The pivot of a robot's upper arm. It turns with the arm in two ball bearings.

- Datum: the middle of the arm.
- Bearings: 10 mm bore, 8 mm wide, from 85 to 93 mm out on each side. The brackets that hold them end at 95 mm and are open outward.
- Arm block: 140 mm wide, centred, with a reamed 10.03 mm bore. An M5 screw comes down on the shaft 63 mm left of the middle and must stop it from turning and sliding.
- Spacers: a loose one on each side between block and bearing, 10.1 mm bore, 14 mm outside, 14.9 mm long. They keep the arm in the middle, and the shaft passes through them.
- Load: 900 N from the block, shared by both bearings, over a swing of 56°.
- It goes in from the side after the arm is in place, and must come out again the same way.
- Two a year, outdoors.

Ground, hardened 10 mm shafting already has the fit that the bearings and the reamed bore need, so only its ends and one flat are worked. Plain shafting would rust outdoors and could seize in the block and the bearings, so the shaft is cut from hardened stainless steel, X46Cr13, and goes in greased. The grease also keeps water out of the block's bore, where the stainless steel would make the aluminium corrode.

Each bearing carries 450 N. Its middle lies 19 mm outside the block, so the shaft bends with 450 × 19 = 8,600 N mm. On a section modulus of 98 mm³ that is 87 MPa, which is light for this steel.

At 200 mm long, the shaft stands 5 mm out of each bracket, enough to start it when it is pushed out. A constant diameter lets it pass through everything from either side. Both ends have 0.5 mm chamfers, to enter the bearings without scraping.

The flat lies 63 mm from the middle, 7 mm long and 0.5 mm deep. The M5 screw bears on it, so it can't slip round, and the ends of the flat stop the shaft from sliding out.

The model, in build123d:

```python
"""Shoulder shaft, along z from the middle of the arm: +z is right, and +x is up, toward the M5 screw."""

from build123d import *

LEAD = 0.5  # lead-in of bores and shafts
FLAT = 0.5
PIVOT_FLAT = 7
PIVOT_D = 10  # ground shafting of hardened stainless steel X46Cr13, fitted with grease
SHOULDER_SHAFT_L = 200
LOCK_X = -63


def rod(d, z0, z1, at=(0, 0), mode=Mode.ADD):
    with Locations((*at, (z0 + z1) / 2)):
        Cylinder(d / 2, abs(z1 - z0), mode=mode)


def slab(xs, ys, zs, mode=Mode.ADD):
    with Locations(tuple(sum(v) / 2 for v in (xs, ys, zs))):
        Box(*(abs(v[1] - v[0]) for v in (xs, ys, zs)), mode=mode)


def span(size, middle=0):
    return middle - size / 2, middle + size / 2


def lead_in(part, *rims, size=LEAD):
    """Chamfers the circular edges about z that are given as (diameter, z)."""
    rounds = part.edges().filter_by(GeomType.CIRCLE)
    chamfer([e for e in rounds for d, z in rims if abs(2 * e.radius - d) < 1e-4 and (e.arc_center - Vector(0, 0, z)).length < 1e-4], size)


def shaft_flat(d, z0, z1):
    slab((d / 2 - FLAT, d), span(2 * d), (z0, z1), Mode.SUBTRACT)


length = SHOULDER_SHAFT_L
flats = [LOCK_X]

with BuildPart() as part:
    rod(PIVOT_D, *span(length))
    lead_in(part, *[(PIVOT_D, z) for z in span(length)])
    for z in flats:
        shaft_flat(PIVOT_D, *span(PIVOT_FLAT, z))

result = part.part
```
